- Outer shell of a bench thermal cycler, at most 180 wide, 190 deep, 260 high. Units stand side by side.
- Datum: x centre line, y backwards, z from the bench, mm.
- It covers a chassis 142 wide over its screws, y −73 to 83.8, with parts up to z 172, and fastens to its floor (z 9.5) at (±45, −65) and its back at x ±41, z 102.
- A drawer front passes through the front: z 46.1 to 117.5, 125 wide at the top, 127.3 at the bottom.
- Keypad on top, read and pressed from the front: 116 × 125.5 × 1.58, with a 70 × 41 × 4 display beneath. Keys take under 5 N.
- Sockets and fan outlet at the back: x ±58, up to z 94.6.
- Badge: 32 × 9 × 0.5, front, z 140.
- Swabbed with 70% ethanol; nothing may run in. Lifted by hand, 25 N.
- 1,500 a year.

A wet swab finds every joint, so the shell is one moulding, open below, that lowers over the finished chassis. PC-ABS is tough enough for lifting and flame-rated, since it encloses electronics; paint covers it. 1,500 a year repay a mould with two slides, one for the drawer's mouth and one for the back.

Walls are 2.5 mm. The top is 3.6 mm, because the keypad lies flush in a recess 1.58 mm deep and 2 mm must remain under it. It slopes at 26° towards the user. Sides and back have 0.6° of draft.

The mouth leaves 0.7 to 1 mm round the drawer front, most at the sill. Its edges open by 0.6° toward the outside. If they closed by as much, over the 2.5 mm wall that would hold back the slide, which leaves forward, by 0.03 mm a side, and it would tilt the sill inward, so that drops from a swab run in. A notch 124 mm wide and up to z 95 bares sockets and fan outlet together. The sides stay closed, since a neighbour would block any vent.

Two bosses in the foot stand on the chassis floor and take screws from below; two holes at the back take the others. The sides are bowed and the front's edges bevelled.

The model, in FreeCAD:

```python
"""Housing."""

import math
import FreeCAD as App
import Part
from FreeCAD import Vector


def tan(degrees):
    return math.tan(math.radians(degrees))


SIDES = (-1, 1)
X_AXIS, Z_AXIS = Vector(1, 0, 0), Vector(0, 0, 1)
PILOT = 2.4
DRAFT = 0.6
WALL, TOP_WALL, RIM_Z, HEIGHT, BACK_Y = 2.5, 3.6, 7, 230, 85
HALF_W, WIDEST_Y, SIDE_R = 81, 21, 260
BROW_X, BROW_Y, BROW_Z, BROW_R = 63, -36, 172, 5  # the corners where top and front meet
LEAN, BOW, BOW_AXIS_Y = 8.5, 3.7, 495  # the front leans back and is bowed
FOOT_Y, FOOT_Z, FOOT_ROOT_Z, FOOT_R, ROOT_R = -80.5, 17, 27, 4, 4
BEVEL, BEVEL_LOW_X, FOOT_X = 30, 65.5, 60
TOP_HALF_W, TOP_SIDE_R, TOP_BEVEL = 74, 205, 47
SLOPE = math.degrees(math.atan2(HEIGHT - BROW_Z, BACK_Y - BROW_Y))
TOP_L = math.hypot(HEIGHT - BROW_Z, BACK_Y - BROW_Y)
TOP = App.Placement(Vector(0, BROW_Y, BROW_Z), App.Rotation(X_AXIS, SLOPE))
MOUTH_Z = 45
MOUTH_H = 73.5
MOUTH_W = 127
MOUTH_LOW_W = 129.5
BADGE, BADGE_Z = (32, 9, 0.5), 140
NOTCH_W, NOTCH_Z = 124, 95  # bares the sockets and the grille
FOOT_SCREWS = [(s * 45, -65) for s in SIDES]
BACK_SCREWS = [(s * 41, 102) for s in SIDES]
PAD_FRONT, PAD_CORNER, PAD_WIDEST, PAD_BACK = 4.5, (48, 7.5), (58, 69), (49, 130)
KEY_BOARD_T = 0.8
SPACER_T = 0.5
OVERLAY_T = 0.28
RECESS = KEY_BOARD_T + SPACER_T + OVERLAY_T
LAMP = (-38.5, 122.5)
SCREEN_Y = 99
DISPLAY = (70, 41, 4)
SHEET = 1.5
FLOOR_Z = 8
REAR_Y = 83.8


def front_y(z, x=0):
    """Where the bowed front lies at that height and width."""
    return BROW_Y - (BROW_Z - z) * tan(LEAN) - BOW * (1 - (x / BROW_X) ** 2)


BADGE_SEAT = App.Placement(Vector(0, front_y(BADGE_Z) + 0.4, BADGE_Z), App.Rotation(X_AXIS, 90 - LEAN))


def half_space(point, normal):
    """A large block that stands on the plane through the point, on the normal's side."""
    block = Part.makeBox(800, 800, 800, Vector(-400, -400, 0))
    block.Placement = App.Placement(point, App.Rotation(Z_AXIS, normal))
    return block


def rounded_polygon(points, radii):
    """A closed wire with rounded corners; radii: {corner: radius}."""
    corners = []
    for i, point in enumerate(points):
        to_last = (points[i - 1] - point).normalize()
        to_next = (points[(i + 1) % len(points)] - point).normalize()
        half = to_last.getAngle(to_next) / 2
        radius = radii.get(i, 0)
        reach = radius / math.tan(half)
        middle = point + (to_last + to_next).normalize() * (radius / math.sin(half) - radius)
        corners.append((radius, point + to_last * reach, middle, point + to_next * reach))
    edges = []
    for (radius, start, middle, end), following in zip(corners, corners[1:] + corners[:1]):
        if radius:
            edges.append(Part.Arc(start, middle, end).toShape())
        edges.append(Part.LineSegment(end, following[1]).toShape())
    return Part.Wire(edges)


def tapered_block(place, width, height, radius, depth, taper):
    """A rounded rectangle, centred on the placement and drawn out along its z with a taper."""
    wires = []
    for z, less in ((0, 0), (depth, abs(depth) * tan(taper))):
        x, y = width / 2 - less, height / 2 - less
        points = [Vector(-x, -y, z), Vector(x, -y, z), Vector(x, y, z), Vector(-x, y, z)]
        wires.append(rounded_polygon(points, dict.fromkeys(range(4), radius - less)))
    block = Part.makeLoft(wires, True, True)
    block.Placement = place
    return block


def keypad_outline(more=0.0, back=0.0):
    corner, rear = (PAD_CORNER[0] + more, PAD_CORNER[1] - more), (PAD_BACK[0] + more, PAD_BACK[1] + more + back)
    widest = PAD_WIDEST[0] + more
    front_left, front_right = Vector(-corner[0], corner[1], 0), Vector(corner[0], corner[1], 0)
    rear_left, rear_right = Vector(-rear[0], rear[1], 0), Vector(rear[0], rear[1], 0)
    return Part.Wire([
        Part.Arc(front_left, Vector(0, PAD_FRONT - more, 0), front_right).toShape(),
        Part.Arc(front_right, Vector(widest, PAD_WIDEST[1], 0), rear_right).toShape(),
        Part.LineSegment(rear_right, rear_left).toShape(),
        Part.Arc(rear_left, Vector(-widest, PAD_WIDEST[1], 0), front_left).toShape(),
    ])


def mouth_outline(y, less=0.0):
    low, high = MOUTH_Z + less, MOUTH_Z + MOUTH_H - less
    points = [(less - MOUTH_LOW_W / 2, low), (MOUTH_LOW_W / 2 - less, low), (MOUTH_W / 2 - less, high), (less - MOUTH_W / 2, high)]
    return Part.makePolygon([Vector(x, y, z) for x, z in points + points[:1]])


def bowed(profile, radii):
    """A side profile swung about the upright axis of the front's bow; radii: {corner: radius}."""
    side = Part.Face(rounded_polygon([Vector(0, y, z) for y, z in profile], radii))
    axis = Vector(0, BOW_AXIS_Y, 0)
    side.rotate(axis, Z_AXIS, -13)
    return side.revolve(axis, Z_AXIS, 26)


def housing_body(wall=0.0):
    """The housing's outer form or, with a wall, the room inside it."""
    low, drop, top = RIM_Z - wall, wall * 0.6, TOP.multVec(Vector(0, 0, -TOP_WALL if wall else 0))
    profile = [(FOOT_Y + wall - 0.4, 0), (100, 0), (100, 240), (front_y(240) + wall, 240),
               (front_y(FOOT_ROOT_Z - drop) + wall, FOOT_ROOT_Z - drop), (FOOT_Y + wall, FOOT_Z - drop)]
    brow, root = Vector(BROW_X, BROW_Y, BROW_Z), Vector(BEVEL_LOW_X, front_y(FOOT_ROOT_Z, BEVEL_LOW_X), FOOT_ROOT_Z)
    toe = Vector(FOOT_X, FOOT_Y + 3, FOOT_Z)

    # runs down the front's edge and on along the foot
    bevel = Part.makeBox(50, 100, 210, Vector(50, -95, -5))
    for normal in ((brow - root).cross(Vector(-1, -tan(BEVEL), 0)), (root - toe).cross(Vector(-1, 0, 1))):
        normal.normalize()
        bevel = bevel.common(half_space(root - normal * wall, normal))

    body = bowed(profile, {4: ROOT_R + wall, 5: max(FOOT_R - wall, 1)})
    body = body.cut(half_space(top, TOP.Rotation.multVec(Z_AXIS)))
    brow_point = Part.Vertex(Vector(0, front_y(BROW_Z), BROW_Z))
    brow_edge = min(body.Edges, key=lambda e: e.distToShape(brow_point)[0])
    body = body.makeFillet(BROW_R - wall, [brow_edge])
    body = body.cut(half_space(Vector(0, BACK_Y - wall, HEIGHT), Vector(0, 1, tan(DRAFT))))
    for s in SIDES:
        centre = Vector(s * (HALF_W - SIDE_R), WIDEST_Y, low)
        cone = Part.makeCone(SIDE_R - wall, SIDE_R - wall - HEIGHT * tan(DRAFT), HEIGHT, centre, Z_AXIS)
        cone.rotate(centre, Z_AXIS, 90)  # keeps the seam off the housing's side
        body = body.common(cone)
        circles = []
        for depth in (-3, 230):  # the top's side bevels steepen toward the back
            circle = Part.makeCircle(TOP_SIDE_R + depth / tan(TOP_BEVEL) - 0.7 * wall)
            centre = Vector(s * (TOP_HALF_W - TOP_SIDE_R), TOP_L / 2 - 1 - 1.15 * depth, -depth - 0.7 * wall)
            circle.Placement = TOP * App.Placement(centre, App.Rotation(Z_AXIS, 90))
            circles.append(Part.Wire([circle]))
        body = body.common(Part.makeLoft(circles, True))
    return body.cut(bevel).cut(bevel.mirror(Vector(0, 0, 0), X_AXIS))


def housing_bosses():
    bosses = []
    for x, y in FOOT_SCREWS:
        base = Vector(x, y, FLOOR_Z + SHEET)
        boss = Part.makeCone(3.2, 3.4, 16, base, Z_AXIS)
        bosses.append(boss.cut(Part.makeCone(PILOT / 2, PILOT / 2 - 0.1, 10.5, base, Z_AXIS)))
    return bosses[0].fuse(bosses[1]).common(housing_body(WALL / 2))


def housing_recess():
    outlines = []
    for z, outline in ((-RECESS, keypad_outline(0.2)), (0.4, keypad_outline(0.4, 1))):
        outline.Placement = App.Placement(TOP.multVec(Vector(0, 0, z)), TOP.Rotation)
        outlines.append(outline)
    recess = Part.makeLoft(outlines, True)
    centre = TOP.multVec(Vector(0, SCREEN_Y + 0.6, -RECESS)) + Vector(0, 0, 14)
    wells = []
    for x, y, width, height, radius in (  # for display, plug and lamp
        (0, 0, DISPLAY[0] + 3, DISPLAY[1] - 0.5, 1),
        (36, -2, 32, 32, 2),
        (LAMP[0], 20, 9, 7, 1),
    ):
        place = App.Placement(centre + Vector(x, y, 0), App.Rotation())
        wells.append(tapered_block(place, width, height, radius, -30, 1))
    return recess.multiFuse(wells)


def housing_mouth():
    # opens toward the outside, so that the slide leaves forward and the sill tilts outward
    mouth = Part.makeLoft([mouth_outline(-38, 0.3), mouth_outline(-38 - 25, 0.3 - 25 * tan(DRAFT))], True, True)
    return mouth.fuse(tapered_block(BADGE_SEAT, BADGE[0] + 0.4, BADGE[1] + 0.4, 2, 1, -15))


def housing_notch():
    y = REAR_Y - 0.5
    place = App.Placement(Vector(0, y, 0), App.Rotation(X_AXIS, 90))
    notch = tapered_block(place, NOTCH_W, 2 * NOTCH_Z, 6, -6, -1)
    holes = [Part.makeCone(2, 2 + 6 * tan(1), 6, Vector(x, y, z), Vector(0, 1, 0)) for x, z in BACK_SCREWS]
    return notch.multiFuse(holes)


housing = housing_body().cut(housing_body(WALL))
housing = housing.fuse(housing_bosses())
for opening in (housing_recess(), housing_mouth(), housing_notch()):
    housing = housing.cut(opening)

result = housing.removeSplitter()
Part.show(result)
```
